On each long side of a planter, this piece hangs a folding wire loop on the wall: 4,000 a year, outdoors. The wire is 4 mm thick. It enters from both sides along a level axis, and 6.5 mm from the middle each end bends off by 75 degrees into a tip 9 mm long, which lies in the loop's plane and points the same way as the loop. The bend has a radius of 6 mm at the wire's middle line, and both lengths run to the corner that it rounds off. The loop must swing from flat along the wall to 90 degrees and stop there, stay captive, and keep off the wood when folded. At the stop a hand pulls up with 100 N, 42 mm from the axis. The wall is pine, 18 mm thick, with a joint down the middle between two flat boards 34 mm wide, at 2.5 degrees to each other. The planter's wood screws are 3 x 16 mm, with pan heads 6 mm wide. Up to 18 mm off the wall is free.

The tips can be the stops, so one piece of sheet does everything. It is 1.9 mm S355, laser-cut, since 4,000 a year doesn't pay for a press tool, then bent, zinc-plated and coated black.

The top is rolled into a sleeve of 4.6 mm bore, which leaves play for the coats. Its axis stands 5.5 mm off the wall, so the folded wire clears the wood by 3.5 mm. Two milled windows let the tips through. Their upper ends lie one wire radius above the axis and their floors one radius behind it, so the tips bear flat at both ends of the swing. Each stop takes 2.1 N m at a lever of 3.7 mm, about 570 N, and will bed in a little.

The sleeve's tail is closed over the loop last. It turns down behind the wire and props itself on the lower bend. This last bend stretches the tail's outer face by about 29%, which cracks the black coat and the zinc, and outdoors it would rust there. So once the sleeve is shut, loose coat is brushed off the bend and its outer face gets zinc-rich primer and black paint, before the plate goes on the wall and the bend is out of reach.

Two screws, one in each board, sit 17.5 mm below the axis and are pulled with 136 N each.

The model, in CadQuery:

```python
"""Handle plate. Its back on y = 0, the middle of the sleeve level with the origin. Until the loop is in, the sleeve's tail stands open."""

import math

import cadquery as cq

CLEAR_D = 3.4
PLATE_W, PLATE_DROP, PLATE_CORNER = 38, 26, 5
PLATE_T = 1.9
ROOT_R, SLEEVE_R = 1.6, 2.3  # inside radii; the tail, bent after coating, has the sleeve's
STANDOFF = 5.5  # from the plate's back to the middle of the sleeve
TAIL_DROP = 2.6  # the sleeve's end turns down behind the wire and props itself on the root
FIX_X, FIX_DROP = 12.5, 17.5
WINDOW_X, WINDOW_W, WINDOW_R = 6, 8, 2.4
WIRE_D = 4
TIP_L = 9
FIXES = [(x, -FIX_DROP) for x in (-FIX_X, FIX_X)]
shut = True

middle, outer = SLEEVE_R + PLATE_T / 2, SLEEVE_R + PLATE_T
root_y, root_z = -(PLATE_T + ROOT_R), -(outer + ROOT_R)  # centre of the root's bend

# Up the plate's back, round the inside of the sleeve to the tail
profile = (
    cq.Workplane("YZ")
    .moveTo(0, -PLATE_DROP)
    .lineTo(0, root_z)
    .tangentArcPoint((root_y, -SLEEVE_R), relative=False)
    .lineTo(-STANDOFF, -SLEEVE_R)
    .threePointArc((-STANDOFF - SLEEVE_R, 0), (-STANDOFF, SLEEVE_R))
)
if shut:  # this bend cracks the finish: its outer face then gets zinc-rich primer and black paint
    profile = (
        profile.lineTo(-outer, SLEEVE_R)
        .tangentArcPoint((-PLATE_T, 0), relative=False)
        .lineTo(-PLATE_T, -TAIL_DROP)
        .lineTo(0, -TAIL_DROP)
        .lineTo(0, 0)
        .tangentArcPoint((-outer, outer), relative=False)
    )
else:
    tail_end = -outer + math.pi / 2 * middle + TAIL_DROP
    profile = profile.lineTo(tail_end, SLEEVE_R).lineTo(tail_end, outer)

# Back round the outside of the sleeve and down the plate's front
plate = (
    profile.lineTo(-STANDOFF, outer)
    .threePointArc((-STANDOFF - outer, 0), (-STANDOFF, -outer))
    .lineTo(root_y, -outer)
    .tangentArcPoint((-PLATE_T, root_z), relative=False)
    .lineTo(-PLATE_T, -PLATE_DROP)
    .close()
    .extrude(PLATE_W / 2, both=True)
)
plate = plate.edges("|Y").edges("<Z").fillet(PLATE_CORNER)

holes = cq.Workplane("XZ").pushPoints(FIXES).circle(CLEAR_D / 2).extrude(2 * PLATE_T, both=True)

# The tips lie flat on the windows' floor when the loop is folded, and flat under their top when it stands out
windows = (
    cq.Workplane("XZ", origin=(0, -(STANDOFF - WIRE_D / 2), WIRE_D / 2 - TIP_L / 2))
    .rarray(2 * WINDOW_X, 1, 2, 1)
    .rect(WINDOW_W, TIP_L)
    .extrude(2 * STANDOFF)
    .edges("|Y")
    .fillet(WINDOW_R)
)

result = plate.cut(holes).cut(windows)
```
